Body of a small friction drum. A skin is stretched over its front end and a string pulls the skin forward with up to 12 N. Datum: the tilt axis, where it crosses the tube's own axis.

The tube hangs between two fork arms with inner faces 47 mm apart. M4 screws run through the arms into nut holders inside the tube, which have spigots of 6.8 x 3 mm. Rubber washers, 10 mm across and 2 mm thick, sit between tube and arms and must be squeezed a little, to hold the tilt by friction. An M3 screw from the right arm (seen from behind), 11.5 mm below the axis, has to limit the tilt to 10 degrees each way. When the drum is fully forward, a post lies 25 to 35 mm ahead of the axis, with its top 30.3 mm below it. The 0.5 mm skin may not touch it at any tilt. Behind the axis there are 49 mm free. It should sound and look like an instrument. 12 a year.

Bamboo cane is already a light, resonant tube, so it is sawn to length between two nodes and needs little other work. I take cane of 45 mm with a 4 mm wall, 79.5 mm long. Both rims are rounded to 1.5 mm on the lathe, so the skin isn't cut where it bends over.

The pivot holes are 38 mm from the covered rim, close to the middle, so the drum nearly balances. At 10 degrees the skin's rounded lower edge drops to 29.0 mm below the axis and clears the post by 1.3 mm.

Each pivot hole is 7 mm for the holder's spigot. Around it a flat seat, 10.5 mm wide, lies 21.8 mm from the tube's axis. With the 2 mm washer that makes 23.8 mm against the arm's 23.5, a squeeze of 0.3 mm.

A third 7 mm hole, below the right pivot hole, takes the stop screw. It leaves 2 mm either side of the M3, and 2 / 11.5 is 10 degrees.

Cane can split in dry rooms, so the tube counts as replaceable.

CAD program (CadQuery, mm):

```python
"""Tube. The covered rim lies on z = 0 and the tilt axis on z = 38; x points down, y to the arm with the stop screw."""

import cadquery as cq

TUBE_D = 45
TUBE_L = 79.5
TUBE_RIM = 1.5
PIVOT_FROM_RIM = 38
TUBE_WALL, SEAT_D, SEAT_Y, TUBE_HOLE = 4, 10.5, 21.8, 7
TILT_PIN_DROP = 11.5
SIDES = (-1, 1)


tube = (
    cq.Workplane("XY")
    .circle(TUBE_D / 2)
    .extrude(TUBE_L)
    .edges("%CIRCLE")
    .fillet(TUBE_RIM)
    .faces(">Z")
    .workplane()
    .hole(TUBE_D - 2 * TUBE_WALL)
)

for s in SIDES:
    side = cq.Plane(origin=(0, s * TUBE_D / 2, PIVOT_FROM_RIM), xDir=(1, 0, 0), normal=(0, s, 0))
    tube = (
        tube.copyWorkplane(cq.Workplane(side))
        .pushPoints([(0, 0)])
        .cboreHole(TUBE_HOLE, SEAT_D, TUBE_D / 2 - SEAT_Y, 2 * TUBE_WALL)
    )

tilt_pin_hole = (
    cq.Workplane("XZ", origin=(TILT_PIN_DROP, 0, PIVOT_FROM_RIM))
    .circle(TUBE_HOLE / 2)
    .extrude(-TUBE_D / 2)
)

result = tube.cut(tilt_pin_hole)
```
